Behind this cover lie all the plugs of a drone's main circuit board, so a dealer opens it often. On the nose's face, x runs across from the middle, y up from the top seam and z outward. The opening spans about x = ±124 and y = -8 to -100, with a gasket 6 mm wide round it, 1 mm thick when squeezed. A 1 mm flat liner lies on the gasket. M4 nuts sit at (±139, -48), with 9 mm flanges that stand 0.8 mm off the face. Lugs 5.2 mm wide hold 3 mm pins at (±104, -129), 4 mm behind the face, and the cover must swing down about them. It carries two lamps at (±112, -14), with 56 x 24 mm bodies that reach 20 mm behind their flanges. Cameras need the space within x = ±55 below y = -112, and within x = ±73 below y = -121. It meets spray, sun and hosing. 30,000 are made a year.

ASA keeps its colour and toughness in the sun, and a single moulding can hold lamps, hinge and seal. The shell is 2.2 mm thick and about 320 mm wide. Its 22 mm depth follows from the lamps: 20 mm of body, 1 mm of liner and 1 mm of gasket.

Inside, a 1.2 mm rib follows the opening over the middle of the gasket, and the backs of the lamps take over where they interrupt it. Together they press the liner down all round, though only two bolts pull. Those bolts sit in sunk wells whose floors bear close to the nose, so tightening them doesn't bend the skin.

At the foot, two pairs of knuckles straddle the nose's lugs. Their 3.3 mm holes turn on the 3 mm pins, so the cover swings down and stays attached. Between them the lower edge is cut away for the cameras.

The mould forms the skin and the wells. Only the hinge holes are drilled, since they lie across its draw.

The model, in FreeCAD:

```python
"""Front cover. Carries the lamps; it is cut away below for the cameras, and swings down once its two bolts are out."""

import math
import FreeCAD as App
import Part
from FreeCAD import Vector

X = Vector(1, 0, 0)
Z = Vector(0, 0, 1)
SIDES = (1, -1)
MOULD_DRAFT = 1
SHELL_WALL = 2.2
SEAL_GAP = 1
SEAL_W = 6
LINER_T = 1
COVER_DEPTH = 22
LAMP_AT = (112, -14)
LAMP_SIZE = (60, 28)
COVER_SCREW = (139, -48)
COVER_HINGE = (104, -129, -4)
COVER_PIN = (3, 12)
KNUCKLE_R = 3.8


def tan(degrees):
    return math.tan(math.radians(degrees))


def both(points):
    """Each point and its mirror image in x."""
    return [(side * p[0], *p[1:]) for p in points for side in SIDES]


def rod(at, way, d, length, draft=0):
    """A cylinder, or with draft a cone that narrows along its way."""
    if draft:
        return Part.makeCone(d / 2, d / 2 - length * tan(draft), length, Vector(*at), way)
    return Part.makeCylinder(d / 2, length, Vector(*at), way)


def block(x, y, z):
    return Part.makeBox(x[1] - x[0], y[1] - y[0], z[1] - z[0], Vector(x[0], y[0], z[0]))


def outline(points, z, radius=0, grow=0):
    """A convex polygon at height z; a third number rounds that corner, radius rounds the others; grow moves all sides outward."""
    corners = [Vector(p[0], p[1], z) for p in points]
    bends = []
    for i, p in enumerate(points):
        corner = corners[i]
        a = (corners[i - 1] - corner).normalize()
        b = (corners[(i + 1) % len(corners)] - corner).normalize()
        inward = (a + b) * (1 / a.cross(b).Length)
        corner = corner - inward * grow
        r = p[2] if len(p) > 2 else radius
        if r:
            r += grow
            centre = corner + inward * r
            reach = (centre - corner).dot(a)
            middle = centre - Vector(inward).normalize() * r
            bends.append((corner + a * reach, middle, corner + b * reach))
        else:
            bends.append((corner,))
    edges = []
    for i, bend in enumerate(bends):
        if len(bend) == 3:
            edges.append(Part.Arc(*bend).toShape())
        edges.append(Part.LineSegment(bend[-1], bends[(i + 1) % len(bends)][0]).toShape())
    return Part.Wire(edges)


def oblong(w, h, at=(0, 0)):
    return [(at[0] + i * w / 2, at[1] + j * h / 2) for i, j in ((-1, -1), (1, -1), (1, 1), (-1, 1))]


def symmetric(right):
    """A whole outline from its right half."""
    return [*right, *[(-p[0], *p[1:]) for p in reversed(right)]]


def pad(points, z, height, draft=0, radius=0):
    """A prism on an outline; with draft it narrows upward."""
    base = outline(points, z, radius)
    if draft:
        top = outline(points, z + height, radius, -height * tan(draft))
        return Part.makeLoft([base, top], True, True)
    return Part.Face(base).extrude(Vector(0, 0, height))


def faceted(facets, radius, inset=0):
    """The convex body behind facets (point, outward normal) and their mirror images in x, with rounded edges; inset gives the room inside a wall."""
    solid = block((-400, 400), (-400, 400), (-400, 400))
    for point, normal in facets:
        normal = Vector(*normal).normalize()
        for side in SIDES if abs(normal.x) > 1e-9 else (1,):
            p = Vector(side * point[0], point[1], point[2])
            n = Vector(side * normal.x, normal.y, normal.z)
            outside = block((-2000, 2000), (-2000, 2000), (0, 2000))
            outside.Placement = App.Placement(p - n * radius, App.Rotation(Z, n))
            solid = solid.cut(outside)
    return solid.Solids[0].makeOffsetShape(radius - inset, 1e-4, inter=True, join=0)


def above(z):
    return block((-900, 900), (-900, 900), (z, z + 700))


def below(z):
    return block((-900, 900), (-900, 900), (z - 700, z))


def screw_wells(solid, places, seam, body):
    """Sunk bosses whose floors stand on the flanges of the nose's nuts."""
    for x, y in places:
        solid = solid.fuse(rod((x, y, seam), Z, 12, 90, -MOULD_DRAFT).common(body))
    for x, y in places:
        solid = solid.cut(rod((x, y, seam + 2.5), Z, 8.6, 90, -MOULD_DRAFT))
        solid = solid.cut(rod((x, y, seam), Z, 4.5, 3))
    return solid


def opening_line(offset):
    """The edge of the opening behind the front cover, or a line that far outside it."""
    return symmetric([(123 + offset, -8 + offset, 6 + offset), (124 + offset, -34, 20 + offset), (116 + offset, -100 - offset, 8 + offset)])


COVER_FOOT = -138
COVER_HOLES = [rod((x - 6.5, y, z), X, COVER_PIN[0] + 0.3, 13) for x, y, z in both([COVER_HINGE])]


def cover_body(inset):
    return faceted([((0, 0, COVER_DEPTH), (0, 0, 1)), ((0, 13, 0), (0, 1, 0.3)), ((0, -36, COVER_DEPTH), (0, -0.1, 1)),
                    ((0, COVER_FOOT, 0), (0, -1, 0.3)), ((160, 0, 0), (1, -0.13, 0.3)),
                    ((150, 13, 0), (1, 1, 0.5)), ((128, COVER_FOOT, 0), (1, -0.7, 0.4)), ((0, 0, -20), (0, 0, -1))], 6, inset)


def cover_moulding():
    mid_wall = cover_body(SHELL_WALL / 2)
    cover = cover_body(0).cut(cover_body(SHELL_WALL)).cut(below(0))
    cover = cover.cut(pad([(-96, -145), (-62, -108, 8), (62, -108, 8), (96, -145)], 0, COVER_DEPTH))
    for at in both([LAMP_AT]):
        cover = cover.cut(pad(oblong(LAMP_SIZE[0] - 3.8, LAMP_SIZE[1] - 3.8, at), COVER_DEPTH, -4, radius=12))
    cover = screw_wells(cover, both([COVER_SCREW]), 0.8, mid_wall)

    liner = SEAL_GAP + LINER_T
    ribs = pad(opening_line(SEAL_W / 2 + 0.6), liner, COVER_DEPTH, -0.6)
    ribs = ribs.cut(pad(opening_line(SEAL_W / 2 - 0.6), liner, COVER_DEPTH, 0.6))
    for at in both([LAMP_AT]):
        ribs = ribs.cut(pad(oblong(*LAMP_SIZE, at), liner, COVER_DEPTH, MOULD_DRAFT))
    for rib in ribs.Solids:
        cover = cover.fuse(rib.common(mid_wall))

    for x, y, z in both([COVER_HINGE]):
        round_end = rod((x - 8, y, z), X, 2 * KNUCKLE_R + 0.2, 16).fuse(above(z))
        for side in SIDES:
            knuckle = pad(oblong(2.2, 2 * KNUCKLE_R - 0.2, (x + side * 4.4, y)), z - 5, 25, -0.6)
            cover = cover.fuse(knuckle.common(round_end).common(mid_wall))
    return cover.removeSplitter()


cover = cover_moulding()
for hole in COVER_HOLES:
    cover = cover.cut(hole)

result = cover.removeSplitter()
Part.show(result)
```
